The body of a vacuum valve is baked at 150 °C, while the aluminium drive bolted to it must stay below 60 °C. Design the spacer between them, for 300 valves a year.

Levels run along the shaft axis from the housing's back face, positive into the housing.

- Hot side: a steel boss 64 mm across, face at −6 mm. On it sits a seal cartridge's head, 40.94 mm across and 3 mm high.
- Cool side: a 34.99 mm bore, in which a 6202 bearing starts at +2 mm. Hold its outer ring against 18 N toward the boss; touch nothing else of it.
- Centre the housing on the cartridge's head.
- Let the 15 mm shaft turn freely.
- Pass three M6 screws, 25 mm left, right and below the axis.
- Stand a stall, when 1 kN acts sideways on the shaft at −43 mm.
- Pass no more than 0.15 W/K.

This spacer has to block heat, yet hold the drive in line and keep its bearing in.

- **Material:** PEEK stands 150 °C and conducts about 0.25 W/m·K. Through 1,800 mm² of ring face and 6 mm of length that gives 0.25 × 0.0018 / 0.006 = 0.075 W/K. Stainless steel, at about 15 W/m·K, would pass sixty times as much.
- **Recess:** 41 mm wide, it centres on the cartridge's head with 0.06 mm of play. It is 3.5 mm deep, so the clamping force goes through the outer ring and not through the head.
- **Spigot:** 34.94 mm across and 2 mm long, it enters the housing's bore and stops the bearing's outer ring. Its 30 mm bore clears the inner ring and the shaft.
- **Process:** it is turned from bar. Recess and spigot face opposite ways, so both are cut in one holding, the spigot with a grooving tool from behind before parting off; that keeps them on one axis.
- **Stall:** 1 kN × 37 mm tilts the ring on the boss; 37,000 / 21,400 mm³ = 1.7 MPa, which is little for PEEK.

CAD program (FreeCAD, mm):

```python
"""Heat barrier. It centres the housing on the cartridge, and shuts the main bearing in."""

import FreeCAD as App
import Part
from FreeCAD import Vector

MAIN_BEARING, MAIN_AT = (15, 35, 11), 2  # 6202: 2.6 kN in a stall, 3.7 kN static rating
BARRIER_T, BARRIER_BORE = 6, 30  # 0.3 W/K reach the actuator in all, and it sheds 1 W/K: 50 C with the body at 150 C
BOSS_D = 64
CARTRIDGE_D = 41
CARTRIDGE_T = 3
MOUNTS = [(-25, 0), (25, 0), (0, -25)]
RUN = 0.06


def disc(d, z0, z1, x=0, y=0):
    """Feature: a round boss or bore between two levels, at the given place."""
    return Part.makeCylinder(d / 2, z1 - z0, Vector(x, y, z0))


body = disc(BOSS_D, -BARRIER_T, 0)
body = body.fuse(disc(MAIN_BEARING[1] - RUN, 0, MAIN_AT))
body = body.cut(disc(BARRIER_BORE, -BARRIER_T, MAIN_AT))
body = body.cut(disc(CARTRIDGE_D, -BARRIER_T, CARTRIDGE_T + 0.5 - BARRIER_T))
for x, y in MOUNTS:
    body = body.cut(disc(6.4, -BARRIER_T, MAIN_AT, x, y))

result = body.removeSplitter()
Part.show(result)
```
